- Needed: 300 a year, one in each robot's swing axis.
- Job: leads a 35 mm cable bundle up through a hollow, oil-filled gear unit and keeps oil and cables apart.
- Datum: the ledge in the base on which the lower end stands, z = 0. The ledge has a 96 mm opening.
- Base: a 110 mm bore round the lower end, from z = 0 to 16 mm. The tube stays fixed here.
- A gear with a 118 mm bore turns round it at up to 930 rpm, z = 193 to 219 mm.
- A 110 mm shaft seal in the column runs on it at z = 226 to 238 mm, at up to 105°/s.
- The column's deck ends at z = 247 mm. Cables must not touch its edge.
- A rubber edge guard is glued 12 mm deep into the top of the tube's 96 mm bore and covers the rim.
- The bundle twists ±185°.

One outside diameter serves both ends. At 109.8 mm it leaves 0.2 mm in the base's bore for retaining compound, and it is the running surface for the 110 mm seal. The seal slides at only 1.83 × 0.055 = 0.10 m/s, so unhardened steel will do. But the band under it, z = 225 to 240 mm, must be polished after turning, to Ra 0.2 to 0.8 µm, because a turning spiral would lead oil past the lip. The gear's bore clears the tube by 4.1 mm all round.

The bore is 96 mm, nearly flush with the opening below, so the twisting bundle meets hardly any step. That leaves a wall of 6.9 mm, stiff enough to turn round and to stand on a bond only 16 mm long.

A length of 255 mm brings the top 8 mm above the deck, and the cables leave over the rubber guard on the tube's rim instead of the casting's edge. I turn it from seamless S355 tube and chamfer both ends by 0.8 mm inside, and the lower one outside too.

The top end has a slim lead-in outside, because the seal comes down over it with the column. A 0.8 mm chamfer would start at 108.2 mm, nearly 4 mm wider than the 104.5 mm or so from which the lip of a 110 mm seal opens safely, and the lip could fold or be cut. A lead-in of 20° over the top 7.5 mm narrows the end to 104.3 mm. It begins at z = 247.5 mm, well above the polished band, and together with the chamfer inside it leaves a rim 3.4 mm wide. The edge guard covers that rim, so it is glued in only after the column is on.

The model, in build123d:

```python
"""Guard tube."""

import math
from typing import NamedTuple
from build123d import *

X, Y, Z = Vector(1, 0, 0), Vector(0, 1, 0), Vector(0, 0, 1)
DRILL_POINT = 140
LEAD_IN = 0.8
BOND_PLAY = 0.2


def facing(at, out):
    return Plane(origin=at, x_dir=Y if abs(Vector(out).X) > 1e-6 and abs(Vector(out).Y) < 1e-6 else X if abs(Vector(out).X) < 1e-6 else Z, z_dir=out)


CABLE_TUBE = (110, 96, 255)  # outside, bore, length
SEAL_LEAD = (20, 7.5)  # the top's lead-in for the seal's lip: degrees, length


def path(points, closed=False):
    """Lines through (u, v) or (u, v, corner radius)."""
    spots, runs = [Vector(p[0], p[1]) for p in points], []
    for k, (spot, given) in enumerate(zip(spots, points)):
        if len(given) < 3 or not closed and k in (0, len(points) - 1):
            runs.append([spot])
            continue
        back, on = (spots[k - 1] - spot).normalized(), (spots[(k + 1) % len(spots)] - spot).normalized()
        half = math.radians(back.get_angle(on)) / 2
        reach = given[2] / math.tan(half)
        runs.append([spot + back * reach, spot + (back + on).normalized() * (given[2] / math.sin(half) - given[2]), spot + on * reach])
    edges = []
    for run, following in zip(runs, runs[1:] + runs[:closed]):
        edges += [Edge.make_three_point_arc(*run)] if len(run) == 3 else []
        edges.append(Edge.make_line(run[-1], following[0]))
    return Wire(edges)


def outline(points):
    face = Face(path(points, closed=True))
    return face if face.normal_at().Z > 0 else -face


def spin(profile, plane=Plane.XY, mode=Mode.ADD):
    """Revolves (diameter, z) or (diameter, z, corner radius) about the plane's normal."""
    half = plane.location * (Plane.XZ * outline([(p[0] / 2, *p[1:]) for p in profile]))
    revolve(half, Axis(plane.origin, plane.z_dir), mode=mode)


def drill_size(holes):
    """Diameter and full depth of the drill that starts a hole."""
    if holes.kind == "tap":
        return round(holes.d - holes.pitch + 0.01, 1), holes.depth + 2.5 * holes.pitch * holes.blind
    return (holes.d - 0.25, holes.depth + 2 * holes.blind) if holes.kind == "ream" else (holes.d, holes.depth)


def drill(*patterns):
    cutters = []
    for holes in patterns:
        r, (sink_d, sink) = holes.d / 2, holes.sink
        if sink:
            wall = [(0, 1), (sink_d / 2, 1), (sink_d / 2, -sink), (r, -sink)]
        elif holes.kind in ("ream", "bore", "seat"):
            wall = [(0, 0), (r + LEAD_IN, 0), (r, -LEAD_IN)]
        else:
            wall = [(0, 0), (r, 0)]
        floor = [(r, -holes.depth), (0, -holes.depth)]
        if holes.blind and holes.kind in ("tap", "ream"):
            core, deep = drill_size(holes)
            floor[1:] = [(core / 2, -holes.depth), (core / 2, -deep), (0, -deep - core / 2 / math.tan(math.radians(DRILL_POINT / 2)))]
        cutter = Solid.revolve(Plane.XZ * outline(wall + floor), 360, Axis.Z)
        cutters += [facing(at, holes.out).location * cutter for at in holes.at]
    add(cutters, mode=Mode.SUBTRACT)


class Turned(NamedTuple):
    """A turned piece along z. steps: (diameter, z where it ends), from start upward; bores likewise, with 0 where it is solid."""
    start: float
    steps: list
    bores: list = ()
    holes: list = ()


def stepped(start, steps, inside=False):
    """The (diameter, z) corners of a row of steps, each outside edge with its lead-in."""
    way, points, z0 = (-1 if inside else 1), [], start
    for k, (d, z1) in enumerate(steps):
        for z, up, other in ((z0, 1, steps[k - 1][0] if k else None), (z1, -1, steps[k + 1][0] if k + 1 < len(steps) else None)):
            proud = d and (other is None or way * (d - other) > 2 * LEAD_IN)
            points += [(d - way * 2 * LEAD_IN, z), (d, z + up * LEAD_IN)][::up] if proud else [(d, z)]
        z0 = z1
    return points


def turn(piece):
    spin(stepped(piece.start, piece.steps) + stepped(piece.start, piece.bores or [(0, piece.steps[-1][1])], True)[::-1])
    if piece.holes:
        drill(*piece.holes)


GUARD_TUBE = Turned(0, [(CABLE_TUBE[0] - BOND_PLAY, CABLE_TUBE[2])], [CABLE_TUBE[1:]])
piece = GUARD_TUBE

with BuildPart() as part:
    turn(piece)
    (d, top), lean = piece.steps[0], math.tan(math.radians(SEAL_LEAD[0]))
    wide = d + 2 * lean  # the cut runs 1 past both ends of the lead-in
    spin([(wide, top - SEAL_LEAD[1] - 1), (wide, top + 1), (d - 2 * lean * (SEAL_LEAD[1] + 1), top + 1)], mode=Mode.SUBTRACT)

result = part.part
```
